The thumb of a robot hand needs a soft gripping pad on its rigid nylon tip. Datum: the tip's hinge axis, y toward the pad side, z toward the end.

The tip offers these faces:
- A back plate 15 mm wide at the hinge and 14.5 at z 19, where corners of radius 5.25 begin to round its end at z 24.5. The pad's floor on it runs from y -6.3 at z 6.5 to y -7.5 at the end.
- A heel face, z = 8.1 + 0.287 y, joined to that floor with a radius of 1.5. The rim behind it is 14.8 mm wide and reaches y 4.1.
- A central rib, 3.3 mm thick at the floor and 2.6 at its top, y 1.3. From z 12 it slopes down to y -0.9 at z 17 and ends at z 20.

The pad presses with 7.5 N at z 17 against smooth objects and must not peel when they are dragged off. It works from -10 to 45 °C. 2,000 are needed a year.

Silicone grips smooth surfaces and stays soft in the cold. Compression moulding it directly on the primed tip bonds it to floor, heel and rib in one step, with no glue joint to peel. The rib also keys it against sideways drag.

The pad starts at y 4.3 by the rim, almost level with it, so nothing catches there. It keeps nearly that height at first, then falls in a curve to a blunt edge 0.8 mm high at the end, like a fingertip. Over the rib's top this leaves about 3 mm of silicone, enough to give under 7.5 N before the nylon is felt.

Its width follows the back plate, about 0.1 mm inside each side, and it stops 0.4 mm short of the plate's end, so that no thin lip of silicone hangs over. The cross-section is a full, flattened arch, which puts a broad face against an object.

The model, in CadQuery:

```python
"""Thumb pad."""

import math
import cadquery as cq

PAD_SLANT = 16
PAD_BASE = 8.1
PAD_CORNER = 1.5
PAD_STATIONS = (0, 0.2, 0.45, 0.7, 0.88, 1)  # shares of the way to the tip
THUMB_W = 15
THUMB = dict(length=24.5, width=THUMB_W, nail=-9.1, pulp=4.3, bulge=(1, 0.99, 0.9, 0.69, 0.4, 0.1))


def arch(half, high, n, lean=0.026, count=14):
    """Points at even steps over half a superellipse, from +half to -half, with draft at its feet."""
    fine = []
    for k in range(401):
        c, s = math.cos(k * math.pi / 400), math.sin(k * math.pi / 400)
        rise = high * abs(s) ** (2 / n)
        fine.append(cq.Vector((half - lean * rise) * math.copysign(abs(c) ** (2 / n), c), rise))
    run = [0]
    for a, b in zip(fine, fine[1:]):
        run.append(run[-1] + (b - a).Length)
    points = [fine[0]]
    for k in range(1, count):
        s = run[-1] * k / count
        i = sum(r <= s for r in run) - 1
        points.append(fine[i] + (fine[i + 1] - fine[i]) * ((s - run[i]) / (run[i + 1] - run[i])))
    points.append(fine[-1])
    return points, [cq.Vector(-lean * high, way * high).normalized() * (run[-1] / count) for way in (1, -1)]


def arch_wire(half, high, n, y, z):
    """An arch that stands on y at height z, shut by a straight line."""
    points, ways = arch(half, high, n)
    edge = cq.Edge.makeSpline(
        [p + cq.Vector(0, y, z) for p in points],
        tangents=ways,
        parameters=list(range(len(points))),
        scale=False,
    )
    return cq.Wire.assembleEdges([edge, cq.Edge.makeLine(edge.endPoint(), edge.startPoint())])


def value_at(rows, at):
    """The value at that place, on a curve that passes through the given rows and never overshoots them."""
    rates = [(b[1] - a[1]) / (b[0] - a[0]) for a, b in zip(rows, rows[1:])]
    slopes = [rates[0], *(2 * p * q / (p + q) if p * q > 0 else 0 for p, q in zip(rates, rates[1:])), rates[-1]]
    k = max(i for i, row in enumerate(rows[:-1]) if row[0] <= at)
    (u, a), (v, b) = rows[k], rows[k + 1]
    h = v - u
    t = (at - u) / h
    return (
        (1 + 2 * t) * (1 - t) ** 2 * a
        + t * (1 - t) ** 2 * h * slopes[k]
        + t * t * (3 - 2 * t) * b
        + t * t * (t - 1) * h * slopes[k + 1]
    )


def pad_base(y):
    """Height of the slanted face that a pad stands on."""
    return PAD_BASE + y * math.tan(math.radians(PAD_SLANT))


def nail_top(t, z):
    """Level of the face that a pad lies on."""
    return t["nail"] + 2.8 - 1.2 * (z - 6.5) / (t["length"] - 6.5)


def pad_seat(t):
    low = nail_top(t, 6.5)
    return (
        cq.Workplane("YZ", origin=(-10, 0, 0))
        .polyline([(low, pad_base(low)), (9, pad_base(9)), (9, 40), (nail_top(t, 40), 40)])
        .close()
        .extrude(20)
        .edges("<Z")
        .fillet(PAD_CORNER)
    )


def tip_rib(t):
    """The core that a pad is keyed and bonded on."""
    end, low, high = t["length"] - 4.5, t["nail"] + 1.5, t["pulp"] - 3
    knee = (high - 2.2, (12 + end) / 2 + 1)
    rib = (
        cq.Workplane("YZ", origin=(-3, 0, 0))
        .polyline([
            (low, pad_base(low) - 0.5),
            (high, pad_base(high) - 0.5),
            (high, 12),
            knee,
            (low + 2, end),
            (low, end),
        ])
        .close()
        .extrude(6)
        .edges(cq.selectors.NearestToPointSelector((0, high, 12)))
        .fillet(1)
        .edges(cq.selectors.NearestToPointSelector((0, *knee)))
        .fillet(3)
    )
    # the rib thins toward the pulp
    near, y0, y1 = 1.7, low - 1, 8
    far = near - 0.04 * (y1 - y0)
    wedge = (
        cq.Workplane("XY")
        .polyline([(-near, y0), (near, y0), (far, y1), (-far, y1)])
        .close()
        .extrude(40)
    )
    return rib.intersect(wedge)


def pad_outside(t):
    floor, half, r, end = t["nail"] + 1.2, t["width"] / 2 - 0.08, 0.35 * t["width"], t["length"] - 0.4
    sections = []
    for k in range(15):
        z = 5.5 + (end - 5.5) * math.sin(k / 14 * 1.45) / math.sin(1.45)
        over = max(0, z - (t["length"] - 0.1 - r))
        width = half - 0.3 * z / t["length"] - r + math.sqrt(r * r - over * over)
        share = value_at(list(zip(PAD_STATIONS, t["bulge"])), max(0, (z - 9) / (end - 9)))
        sections.append(arch_wire(width, (t["pulp"] - floor) * share, 3.4 - 0.7 * k / 14, floor, z))
    return cq.Workplane(obj=cq.Solid.makeLoft(sections))


result = pad_outside(THUMB).intersect(pad_seat(THUMB)).cut(tip_rib(THUMB))
```
